An exoskeleton's pelvis belt hangs on webbing 50 mm wide and 2 mm thick, which must be held flat against an 8 mm metal spine without tearing at its holes. Each clamping piece, four of which are needed a year, lies across the webbing over two 4 mm rivets placed 12 mm above and below its centre line, inside a slot 14 × 48 mm in 10 mm of foam that rests against the wearer. The belt pulls forward with about 430 N, shared by two such places.

Rivet heads alone would load the webbing at two small spots, so a strip spreads the grip over nearly its whole width. I make it 46 × 12 mm with round ends, which leaves 1 mm to the foam all round.

It is laser-cut from 2 mm 6061. With 215 N spread over 46 mm, the 11 mm beyond each rivet bends with 4.7 × 11² / 2 = 283 N mm. Across the rivet hole the section modulus is 5.2 mm³, so the stress is 54 MPa and the strip stays flat.

Two 4.2 mm holes, 24 mm apart, take the rivets. Strip and head together stand about 4.4 mm high, well below the foam's surface. The cut edges are tumbled, because a sharp one would saw through the webbing.

CAD program (build123d, mm):

```python
"""Belt keeper."""

import math
from build123d import *

KEEPER = (12, 46, 2)
KEEPER_RIVET = 12


def polar(r, angle):
    return (r * math.cos(math.radians(angle)), r * math.sin(math.radians(angle)))


CUT = Mode.SUBTRACT


def layer(sketch, z0, z1, mode=Mode.ADD, plane=Plane.XY):
    extrude(plane.offset(z0) * sketch, z1 - z0, dir=plane.z_dir, mode=mode)


def discs(spots, d):
    with BuildSketch() as sketch:
        with Locations(*spots):
            Circle(d / 2)
    return sketch.sketch


def holes(spots, d, z0, z1, plane=Plane.XY):
    layer(discs(spots, d), z0, z1, CUT, plane)


def hull(*circles):
    """The outline stretched anticlockwise round circles (x, y, r); r = 0 is a corner, r < 0 a hollow."""
    tangents = []
    for (x0, y0, r0), (x1, y1, r1) in zip(circles, circles[1:] + circles[:1]):
        way = math.degrees(math.atan2(y1 - y0, x1 - x0) - math.acos((r0 - r1) / math.hypot(x1 - x0, y1 - y0)))
        tangents.append((Vector(x0, y0) + polar(r0, way), Vector(x1, y1) + polar(r1, way)))
    with BuildSketch() as sketch:
        with BuildLine():
            for (start, end), (onward, _) in zip(tangents, tangents[1:] + tangents[:1]):
                Line(start, end)
                if (end - onward).length > 1e-6:
                    TangentArc(end, onward, tangent=end - start)
        make_face()
    return sketch.sketch


width, length, thick = KEEPER
with BuildPart() as keeper:
    layer(hull((0, (width - length) / 2, width / 2), (0, (length - width) / 2, width / 2)), 0, thick)
    holes([(0, -KEEPER_RIVET), (0, KEEPER_RIVET)], 4.2, 0, thick)

result = keeper.part
```
